Two limit switches and an angle sensor must stay in line with the output shaft of a wrist exerciser. Design their carrier, taking the shaft's axis as datum.

It fits up against a bearing housing 62 mm across, which has a 36 mm spigot 1.8 mm long and two M5 threads at (±20.9, 11.9). The screws there also serve as the cam's end stops. The switches, 19.8 x 10.2 mm, hang below with their inner corners at (±27, 12) and M2 screws at x = ±32.2 and ±41.7, y = 19.3. The sensor's board hangs from M3 studs at (39, -10) and (-23, 34).

A cam turns 3 mm below the housing's face, and a 36 mm boss passes this level at (-43.3, -25). Loads are those of the switch levers and, at an end stop, the cam's sideways push of about 340 N on one screw's head. The yearly need is 250, for dry indoor use.

The cam leaves 3 mm under the housing, so a flat 2 mm sheet fits with 1 mm to spare. I laser cut it from S235 and zinc plate it. A 36.2 mm hole locates on the spigot, which centres switches and sensor together, and the two stop screws clamp it. Tightened to 5 N m, an M5 screw clamps with about 5 kN; at a friction of 0.15 that holds 750 N, twice the cam's push, so neither head nor sheet slips.

Every other fixing lies outside the housing's 31 mm radius, so screw ends can pass through the sheet. That lets me tap M2 and M3 straight into it: 2 mm gives five and four threads, enough for switches and a small board, with no loose nuts.

The outline is a ring with arms only where something hangs. On the left it stops at y = 0, which keeps it 7 mm from the passing boss; on the right it runs down to reach the sensor's stud, and a small ear at the back reaches the other.

CAD program (build123d, mm):

```python
"""Switch plate. Centred on the housing's spigot; carries both limit switches and the angle encoder's spacers."""

from math import acos, cos, degrees, radians, sin
from build123d import *

STOP_ANGLE = 97
CAM_FINGER_W = 10
HOUSING_SPIGOT_D = 36
SWITCH_CORNER = (27, 12)
SWITCH_BODY = (19.8, 10.2)
SWITCH_HOLES = [(5.15, 7.3), (14.65, 7.3)]
SWITCH_PLATE_T, STOP_PCD, STOP_HEAD_D = 2, 48, 8.5
SENSOR_POSTS = [(39, -10), (-23, 34)]
CLEAR = {2: 2.4, 3: 3.4, 4: 4.5, 5: 5.5, 6: 6.6, 8: 9}


def polar(radius, angle, centre=(0, 0)):
    return (centre[0] + radius * cos(radians(angle)), centre[1] + radius * sin(radians(angle)))


STOP_TURN = STOP_ANGLE + degrees(acos(-(CAM_FINGER_W + STOP_HEAD_D) / STOP_PCD)) - 90  # from the finger's middle position, which is -y
STOP_SCREWS = [polar(STOP_PCD / 2, side * STOP_TURN - 90) for side in (-1, 1)]
SWITCH_SCREWS = [(side * (SWITCH_CORNER[0] + x), SWITCH_CORNER[1] + y) for side in (-1, 1) for x, y in SWITCH_HOLES]

half, back, front = SWITCH_CORNER[0] + SWITCH_BODY[0], 2 * SWITCH_CORNER[1] + 0.5, -HOUSING_SPIGOT_D / 2 - 5
(_, ay), (bx, by) = SENSOR_POSTS
with BuildPart() as plate:
    with BuildSketch() as plan:
        with BuildLine():
            Polyline((-half, 0), (front - 3, 0), (-14, front), (14, front), (half, ay - 6), (half, back), (0, back), (bx + 4, by + 6), (bx - 4, by + 6), (-half, back), close=True)
        make_face()
        fillet(plan.vertices(), 3)
        Circle(HOUSING_SPIGOT_D / 2 + 0.1, mode=Mode.SUBTRACT)
        with Locations(SENSOR_POSTS):
            Circle(3 / 2, mode=Mode.SUBTRACT)
        with Locations(STOP_SCREWS):
            Circle(CLEAR[5] / 2, mode=Mode.SUBTRACT)
        with Locations(SWITCH_SCREWS):
            Circle(2 / 2, mode=Mode.SUBTRACT)
    extrude(amount=SWITCH_PLATE_T)

result = plate.part
```
